A collector arm swings a few degrees sideways on this upright pin, which is fixed permanently in a steel sheet. Heights are from the top of the sheet.

- Sheet: 2 mm thick, hole 5.1 mm, with 5 mm free below it.
- The arm's plastic block has a 5.2 mm bore and stands from 1.5 to 25.5 mm. It must not rub on the sheet.
- Above it come a washer, 1 mm thick with a 5.3 mm bore, and a DIN 6799 size 4 clip, 0.7 mm thick. Leave about 0.2 mm of play at each.
- Worst load: a bending moment of 2.2 N·m at the seat, from a knock on the arm.
- Indoors, no lubrication.
- 30,000 a year.

Bending sets the diameter. At 5 mm the section is 12.3 mm³, so 2.2 N·m gives about 180 MPa. A 4 mm pin would see about 350 MPa, more than cold-worked brass can be trusted with.

Brass C260 is ductile enough to be headed and riveted, and it runs dry against plastic. The blank is cold headed: a collar 9.5 mm wide and 1.5 mm high is upset in one blow. It carries the block clear of the sheet and spreads the moment over the seat. The 5 mm tail passes through the sheet and is riveted to a head 7 mm wide and 1.5 mm high, which stays within the room below.

The clip's groove is rolled to 4 mm diameter and 0.75 mm width, starting at 26.9 mm. The pin ends at 29.5 mm, leaving 1.85 mm of metal above the groove, with a 0.3 mm chamfer to lead the block on.

CAD program (OpenSCAD, mm):

```openscad
// Swivel pin. Before riveting, the tail is plain and holds the metal of its head.

$fn = 96;

PLAY = 0.2;
SHEET = 2;
STEP_H = 5;
PIN_D = 5;
PIN_H = 29.5;
PIN_CHAMFER = 0.3;
COLLAR_D = 9.5;
COLLAR_H = 1.5;
GROOVE_D = 4;
GROOVE_W = 0.75;
WASHER_T = 1;
TAIL_D = 5;  // riveted under the sheet
TAIL_HEAD_D = 7;
TAIL_HEAD_H = 1.5;
SPACING = 16;
BLOCK_FROM = -4.5;
BLOCK_TO = 19.5;
STEP_Z = SHEET + STEP_H;
REAR_Z = STEP_Z + COLLAR_H + BLOCK_TO - SPACING;
WASHER_Z = REAR_Z + SPACING - BLOCK_FROM + PLAY;
CLIP_Z = WASHER_Z + WASHER_T + PLAY;
riveted = true;

tail_d = riveted ? TAIL_HEAD_D : TAIL_D;
tail_z = -SHEET - TAIL_HEAD_H * pow(TAIL_HEAD_D / tail_d, 2);

module pin_profile() {
    difference() {
        union() {
            polygon([
                [0, COLLAR_H],
                [PIN_D / 2, COLLAR_H],
                [PIN_D / 2, PIN_H - PIN_CHAMFER],
                [PIN_D / 2 - PIN_CHAMFER, PIN_H],
                [0, PIN_H]
            ]);
            square([COLLAR_D / 2, COLLAR_H]);
            translate([0, -SHEET])
                square([TAIL_D / 2, SHEET]);
            translate([0, tail_z])
                square([tail_d / 2, -SHEET - tail_z]);
        }
        translate([GROOVE_D / 2, CLIP_Z - STEP_Z])
            square([PIN_D, GROOVE_W]);
    }
}

rotate_extrude()
    pin_profile();
```
